The swinging jaw of an excavator grab turns on two short pins in line. Each passes through an outer lug, a hub with two bushes, and an inner lug. All bores are 45 mm.

Along the pin from the outer lug's outer face:
- outer lug: 0 to 44 mm
- bushes' running surfaces: 48.5 to 100.5 mm and 121.5 to 173.5 mm, hardened steel
- inner lug: 178 to 218 mm, where the pin must end flush

A retaining plate, 10 mm thick with a 30.4 mm hole, lies on the outer lug and is welded to the pin. It stops the pin turning.

The hub loads the pin with 58 kN, shared by the bushes, and swings through 89°. Grease is supplied, but grit will get in. The pin must push in and out by hand in the field. 240 a year.

The hub's load bends the pin between the lugs. With 29 kN on each bush and about 52 mm from lug centre to bush centre, the moment is 1.5 kN m, or about 170 MPa in a 44.8 mm pin. Shear adds only 18 MPa. Wear matters more than strength, so it is 42CrMo4, turned, induction hardened and ground.

The 44.8 mm diameter leaves 0.2 mm of play for fitting by hand. The body is 218 mm long, flush with the inner lug, and its last 3 mm taper to find the bores.

Welding would spoil a hardened surface, so the retaining plate goes on a separate 30 mm neck, 10 mm long. About 36 mm of the body beside it is left unhardened. That lies inside the outer lug, where nothing turns. A small undercut at the shoulder lets the plate seat flat, and a 3 mm chamfer on the neck's end makes room for the weld.

The part in build123d (millimetres):

```python
"""Hinge pin. Z = 0 is the outer lug's outer face: the body runs inward along -Z, the neck outward along +Z."""

from build123d import *

TINE_T = 20
OUTER_TINE_Y = 264
CHEEK_Y = 90
BOSS_PROUD = 12
UNDERCUT, UNDERCUT_L = 0.3, 2  # at the shoulder, so that the retaining plate seats
MAIN_BORE = 45
PIN_PLAY = 0.2
PIN_LEAD = 3
PIN_NECK_D, WELD_PREP = 30, 3
FLAG_T = 10
HINGE_FACE_Y = OUTER_TINE_Y + TINE_T + BOSS_PROUD
HINGE_PIN_L = HINGE_FACE_Y - CHEEK_Y + BOSS_PROUD


def half_section(*corners):
    """The half section of a round piece, from corners (diameter, z)."""
    with BuildSketch(Plane.XZ) as sketch:
        Polygon(*[(d / 2, z) for d, z in corners], align=None)
    return sketch.sketch


def band(inner, outer, start, length):
    """The half section of a ring or a groove."""
    return half_section((inner, start), (outer, start), (outer, start + length), (inner, start + length))


UPWARD = (Align.CENTER, Align.CENTER, Align.MIN)
bore = MAIN_BORE
length = HINGE_PIN_L

d = bore - PIN_PLAY
with BuildPart() as part:
    revolve(half_section((0, -length), (d - PIN_LEAD, -length), (d, PIN_LEAD - length), (d, 0), (0, 0)), Axis.Z)
    Cylinder(PIN_NECK_D / 2, FLAG_T, align=UPWARD)
    revolve(band(PIN_NECK_D - 2 * UNDERCUT, d, 0, UNDERCUT_L), Axis.Z, mode=Mode.SUBTRACT)
    chamfer(part.edges().sort_by(Axis.Z)[-1], WELD_PREP)

result = part.part
```
